- Sets the volume of a hand-held pipette: one turn is 1 µL, over 1 to 10 µL.
- Datum: the end face of the fixed post on which the wheel turns, 10 mm across.
- The wheel drives a volume screw with a hexagon head, 10 mm across flats and 8.5 mm high, on an M8 shank. The head's underside moves from z = 2 to z = 12.5 as the screw turns, and z = 2 must be its lower stop.
- A lock ring rises 2 mm round the post, until its shoulder is at z = -2. Its 50 outward teeth, 12 to 13.6 mm across with roof-shaped ends, then reach z = -0.4. They must enter at any setting and stop the wheel.
- Handle: a hole 16.7 mm across at z = -2 and 16.2 mm at its roof, z = 21. Front and back are open, and the handle's faces there lie 6.8 mm from the axis.
- Turning takes up to 48 N mm by estimate.
- Wiped with ethanol, autoclaved at 121 °C. Yearly need: 5,000.

The screw rises and falls 10.5 mm while the wheel stays at one height, so the drive has to slide. A hexagonal bore 18.6 mm deep lets the screw's head travel inside the wheel. Its 2 mm floor is the lower stop, with an 8.2 mm hole for the shank.

The wheel is moulded in PP, and bore, teeth and flutes all draw along the axis. Draft makes the hexagon 10.16 mm across flats at the floor and 10.55 mm at the top. At 10 µL the head can therefore turn 3.8 degrees either way, or 0.011 µL.

The lower mouth has 50 tooth gaps, one for each 0.02 µL. V-shaped openings 0.75 mm deep guide the lock's teeth in wherever the wheel stands.

At 16.2 mm across, the wheel stands about 1.3 mm out of the handle. The thumb then needs 48 / 8.1 = 6 N. Thirty-six flutes give it grip. They are deepest at the top and run out downward, which spares the thin wall outside the lock's teeth.

CAD program (CadQuery, mm):

```python
"""Thumbwheel. Its lower end is at z = 0 here, so the post's end face, the brief's datum, is at z = 2."""

from math import cos, radians, sin, tan
import cadquery as cq

DRAFT = 0.6
PLAY = 0.2  # running fits of mouldings
TURNS = 9
LEAD = 1
OVERRUN = 0.75  # of the screw past each end of the range
SPINDLE_D = 8
SPINDLE_LENGTH = 66.5
DRIVE_AF = 10
DRIVE_H = 8.5
TICKS = 50
LOCK_TRAVEL = 2
LOCK_ROOT = 12
LOCK_TIP = 13.6
THUMBWHEEL_D, THUMBWHEEL_H, FLUTES, LOCK_H = 16.2, 22.6, 36, 9.2
BAY_H = 59.7
ROOF_AT = 93.5
HANDLE_Z = 159
SPINDLE_Z = HANDLE_Z + ROOF_AT - OVERRUN - SPINDLE_LENGTH
LOCK_Z = HANDLE_Z + BAY_H - 2 * PLAY
THUMBWHEEL_Z = LOCK_Z + LOCK_H + LOCK_TRAVEL


def turned(*points):
    """A round solid from its half section, as (diameter, height)."""
    return (
        cq.Workplane("XZ")
        .polyline([(d / 2, z) for d, z in points])
        .close()
        .revolve(360, (0, 0, 0), (0, 1, 0))
    )


def peg(d, z0, z1, taper=0):
    """A round of diameter d at z0, which narrows toward z1 by its taper."""
    return turned((0, z0), (d, z0), (d - 2 * abs(z1 - z0) * tan(radians(taper)), z1), (0, z1))


def serration(root_d, tip_d):
    """The lock's teeth, one for each tick."""
    points = []
    for k in range(TICKS):
        for d, part in ((root_d, -0.4), (tip_d, -0.1), (tip_d, 0.1), (root_d, 0.4)):
            angle = radians((k + part) * 360 / TICKS)
            points.append((d / 2 * cos(angle), d / 2 * sin(angle)))
    return cq.Workplane("XY").polyline(points).close()


def lead_in():
    """The V that widens the mouth of a gap for a lock's tooth; two of them leave the wheel's tooth between them with a roof-shaped end."""
    return (
        cq.Workplane("YZ", origin=(LOCK_TIP / 2 + PLAY, 0, 0))
        .polyline([(-0.45, 0), (0.45, 0), (0, 0.75)])
        .close()
        .extrude(-1.1)
    )


def around(tool, radius, count):
    """Copies of the tool, evenly spaced about the axis."""
    return (
        cq.Workplane("XY")
        .polarArray(radius, 0, 360, count)
        .eachpoint(lambda loc: tool.val().moved(loc))
    )


floor = SPINDLE_Z + SPINDLE_LENGTH - DRIVE_H - TURNS * LEAD - OVERRUN - THUMBWHEEL_Z

# flutes that run out toward the lock
flute = peg(1.2, THUMBWHEEL_H + 1, 5, 1.1).rotate((0, 0, 0), (0, 1, 0), -DRAFT)

drive = (
    cq.Workplane(cq.Plane((0, 0, THUMBWHEEL_H), (1, 0, 0), (0, 0, -1)))
    .polygon(6, (DRIVE_AF + 0.55) / cos(radians(30)))
    .extrude(THUMBWHEEL_H - floor, taper=DRAFT)
)

wheel = (
    peg(THUMBWHEEL_D, 0, THUMBWHEEL_H, DRAFT)
    .cut(around(flute, THUMBWHEEL_D / 2 + 0.15, FLUTES))
    .cut(drive)
    .cut(serration(LOCK_ROOT + 0.3, LOCK_TIP + 0.3).extrude(LOCK_TRAVEL))
    .cut(around(lead_in(), 0, TICKS))
    .copyWorkplane(cq.Workplane("XY", origin=(0, 0, floor)))
    .cskHole(SPINDLE_D + PLAY, SPINDLE_D + 1, 60)
)

result = wheel
```
